A servo steers a model boat through two springs, so that their stretch shows the steering force. This arm sits on the servo and pulls the springs.

- Servo: 21-tooth spline, 4.8 mm over the teeth, 3 mm long, of which the last 0.4 mm is a plain nose. An M2 screw goes down its centre. Stall torque 0.45 N·m.
- Springs: 7 mm outside, 1 mm wire, hooked on 19 mm to port and to starboard of the axis and running aft. Each pulls up to about 14 N. The arm swings 35° each way, and up to 12° more against the springs.
- On top lies a 20 mm round sensor board.
- A 2 mm peg at 7 mm radius, to port, belongs to a part above. Two upright 2 mm grooved pins in our arm must stop it after 12° either way, with up to 40 N.

Spray, no lubrication. 50 a year.

Spring loops swivel in this arm all day without grease, which suits acetal. It is milled from plate, and the spline is broached into a drilled 4.4 mm hole.

The socket is 2.6 mm deep, with teeth for 2.2 mm; the space beyond takes the spline's plain nose. The broach pushes about 3 mm³ of chips in there too, but round the 4.1 mm nose only 0.8 mm³ is free. So the 4.4 mm drill is run in again to the same depth to clear them; left in, they would hold the arm off its seat. At stall, 0.45 N·m at 2.3 mm radius is 196 N on about 9 mm² of teeth, or 21 MPa. A 2.2 mm hole lets the centre screw through.

A 19 mm disc, 4 mm thick, backs the sensor board. Two tapered arms carry 2.5 mm eyes at 19 mm, loose enough for the 1 mm loops to swivel.

At full swing the coils would foul the arms, so each has a round bite of 3.5 mm radius on its aft side. The 4.7 mm left there bends at 14 N × 6.4 mm / 15 mm³ = 6 MPa.

The pin holes are 1.95 mm, for a press fit, and lie 28.4° either side of the port arm: 12° of travel plus the width of peg and pin.

CAD program (build123d, mm):

```python
"""Drive arm."""

import math
from build123d import *

UP = (Align.CENTER, Align.CENTER, Align.MIN)
SIDES = (1, -1)
SPLINE_D = 4.8
SPLINE_ROOT_D = 4.3
SPLINE_NOSE = 0.4
SPLINE_TEETH = 21
ARM_T = 4
DRIVE_DISC_D = 19
SOCKET_L = 2.6
SOCKET_PLAY = 0.05
SOCKET_D = 4.4  # drilled, then broached for the 21-tooth spline; the chips are then drilled out, to make room for the spline's nose
SPRING_Y = 19
SPRING_HOLE = 2.5
RELIEF_X, RELIEF_Y, RELIEF_R = 4.7, 12.6, 3.5  # room in both arms for the coils at full swing
BOARD_HOLE = 2.2
TWIST = 12
PIN_D = 2
PIN_R = 7
PIN_PRESS = 0.05
PIN_ANGLE = TWIST + 2 * math.degrees(math.asin(PIN_D / 2 / PIN_R))
STOP_PINS = [tuple(Vector(0, PIN_R).rotate(Axis.Z, side * PIN_ANGLE))[:2] for side in SIDES]


def arms(root_w, *tips):
    """Tapered arms along y with round ends; tips are (y, radius)."""
    with BuildSketch() as sketch:
        for y, r in tips:
            with BuildLine():
                Polyline((r, y), (root_w / 2, 0), (-root_w / 2, 0), (-r, y))
                TangentArc((-r, y), (r, y), tangent=(root_w / 2 - r, y))
            make_face()
    return sketch.sketch


def arm_outline(disc_d, root_w, *tips):
    with BuildSketch() as sketch:
        Circle(disc_d / 2)
        add(arms(root_w, *tips))
        fillet([v for v in sketch.vertices() if abs(math.hypot(v.X, v.Y) - disc_d / 2) < 1e-3 and abs(v.Y) > 1], 3)
    return sketch.sketch


def serration(play=0):
    """The corners of the servo's spline."""
    return [tuple(Vector(((SPLINE_ROOT_D if k % 2 else SPLINE_D) + play) / 2, 0).rotate(Axis.Z, k * 180 / SPLINE_TEETH))[:2] for k in range(2 * SPLINE_TEETH)]


with BuildPart() as arm:
    extrude(arm_outline(DRIVE_DISC_D, 10, (SPRING_Y, 2.8), (-SPRING_Y, 2.8)), ARM_T)
    with Locations(*[(-RELIEF_X, side * RELIEF_Y) for side in SIDES]):
        Hole(RELIEF_R)
    Cylinder(SOCKET_D / 2, SOCKET_L, align=UP, mode=Mode.SUBTRACT)
    with BuildSketch():
        Polygon(*serration(SOCKET_PLAY), align=None)
    extrude(amount=SOCKET_L - SPLINE_NOSE, mode=Mode.SUBTRACT)
    Hole(BOARD_HOLE / 2)
    with GridLocations(0, 2 * SPRING_Y, 1, 2):
        Hole(SPRING_HOLE / 2)
    with Locations(*STOP_PINS):
        Hole((PIN_D - PIN_PRESS) / 2)

result = arm.part
```
